A manipulator's mast turns on a fixed spindle. The upper bearing lies beneath an opening in the mast's platform, which needs a lid that turns with the mast. The slew axis is the datum, x points forward.

- Opening: 132 mm across, in a flat face with three M5 threads on a 144 mm circle, at 0°, 120° and 240°.
- A fixed air union rises through the middle. Its hexagon, 36 mm across flats, is screwed in after the lid is on.
- A small bracket will be welded on top, 27 mm ahead of the axis. It passes on up to 5 N m of drag from the union.
- A welded upright arm stands on the platform at y = −78 mm, and a web 84.5 mm behind the axis.
- Coolant mist and dust.
- 200 needed yearly.

This is a dust lid with a small torque on it, so a flat 3 mm disc of S235 does, laser-cut and coated. Three millimetres also takes the bracket's weld.

The disc is 160 mm across. It laps the opening by 14 mm, holds the three screws in 5.5 mm holes and stays 4.5 mm off the web. On the side of the upright arm a full circle would run onto the weld at the arm's foot. I cut it flat at y = −70 mm: that leaves 8 mm for the weld and still laps the opening by 4 mm.

The middle hole is 44 mm. The union's hexagon measures 41.6 mm over its corners and goes in from above, so it passes with 1.2 mm at each corner and doesn't rub as the mast turns. Over the hexagon's flats the gap is 4 mm. It stays open to coolant mist and to coarse dust as well as fine, right above the bearing. I accept that for a lid without a seal only if the bearing is kept packed with grease.

CAD program (build123d, mm):

```python
"""Slew cap."""

import math
from build123d import *

CLEAR = {4: 4.5, 5: 5.5, 6: 6.6, 8: 9, 10: 11, 12: 13.5}            # ISO 273 medium
CAP_D = 160
CAP_T = 3
CAP_PCD = 144
UNION_D = 40
CHEEK_Y = 98
STOP_ARM_T = 20


def polar(r, angle):
    return r * math.cos(math.radians(angle)), r * math.sin(math.radians(angle))


def circle_of(d, count, first=0):
    return [polar(d / 2, first + k * 360 / count) for k in range(count)]


def outline(*points, mode=Mode.ADD):
    """A polygon in the open sketch."""
    area = sum(a[0] * b[1] - b[0] * a[1] for a, b in zip(points, points[1:] + points[:1]))
    Polygon(*(points if area > 0 else points[::-1]), align=None, mode=mode)


def discs(d, *points, mode=Mode.ADD):
    with Locations(*points):
        Circle(d / 2, mode=mode)


def holes(d, *points):
    discs(d, *points, mode=Mode.SUBTRACT)


flat = STOP_ARM_T - CHEEK_Y + 8
with BuildPart() as piece:
    with BuildSketch():
        Circle(CAP_D / 2)
        outline((-CAP_D, flat), (CAP_D, flat), (0, -CAP_D), mode=Mode.SUBTRACT)
        holes(UNION_D + 4, (0, 0))
        holes(CLEAR[5], *circle_of(CAP_PCD, 3))
    extrude(amount=CAP_T)

result = piece.part
```
